A unit on the back of a calf band has to slide down when it is overloaded, and this part is its track. Datum is the unit's hanging point in normal use. The slider has a 7 mm stud through the track, with a dry brass washer, 14.5 mm across, on each face, squeezed together by 493 N. It slips at 320 N and must then travel 40 mm straight down and no more, with firm ends. The nylon band reaches from 10 mm above the datum to 49 mm below, and its rib there is 24 mm wide. The slider's channel, 15.3 mm wide and open at the top, splits the rib, so the track should also tie its two sides together. It is bonded in. Sweat is likely; we need 20 a year.

The washers need two flat, hard, parallel faces, and sheet already has them. I laser-cut a strip of 3 mm 7075-T6 and hard-anodise it, so that the brass does not wear into it.

The slot is 7.3 mm wide and 47 mm long, which is the 40 mm of travel plus the 7 mm stud, so its ends are the stops. The strip closes the slot at both ends, with 6.5 mm above and 4 mm below.

At 20 mm wide it goes 2.35 mm past the channel on each side, into grooves in the rib. Bonded there, it ties the rib across the gap, and the washers still run clear of the glue. It is 57.5 mm long, which leaves 1.5 mm under it for the epoxy and a ledge of the band, to take the downward pull.

The part in CadQuery (millimetres):

```python
"""Hanger rail."""

import cadquery as cq

CUFF_TOP = 317
BAND_BOTTOM = 258
HANGER_Z = 307
SLIP_TRAVEL = 40
SLIDER_STUD_D = 7
RAIL_W, RAIL_T, RAIL_SLOT_W = 20, 3, SLIDER_STUD_D + 0.3  # the rail also ties the calf band's outer skin across the channel
RAIL_LEDGE = 1.5
RAIL_TOP, RAIL_L = CUFF_TOP - HANGER_Z, CUFF_TOP - BAND_BOTTOM - RAIL_LEDGE


def hanger_rail():
    """The slot's ends stop the slider's stud."""
    slot = (
        cq.Workplane("XY")
        .center(0, -SLIP_TRAVEL / 2)
        .slot2D(SLIP_TRAVEL + SLIDER_STUD_D, RAIL_SLOT_W, 90)
        .extrude(RAIL_T)
    )
    return (
        cq.Workplane("XY")
        .center(0, RAIL_TOP - RAIL_L / 2)
        .rect(RAIL_W, RAIL_L)
        .extrude(RAIL_T)
        .edges("|Z")
        .fillet(1)
        .cut(slot)
    )


result = hanger_rail()
```
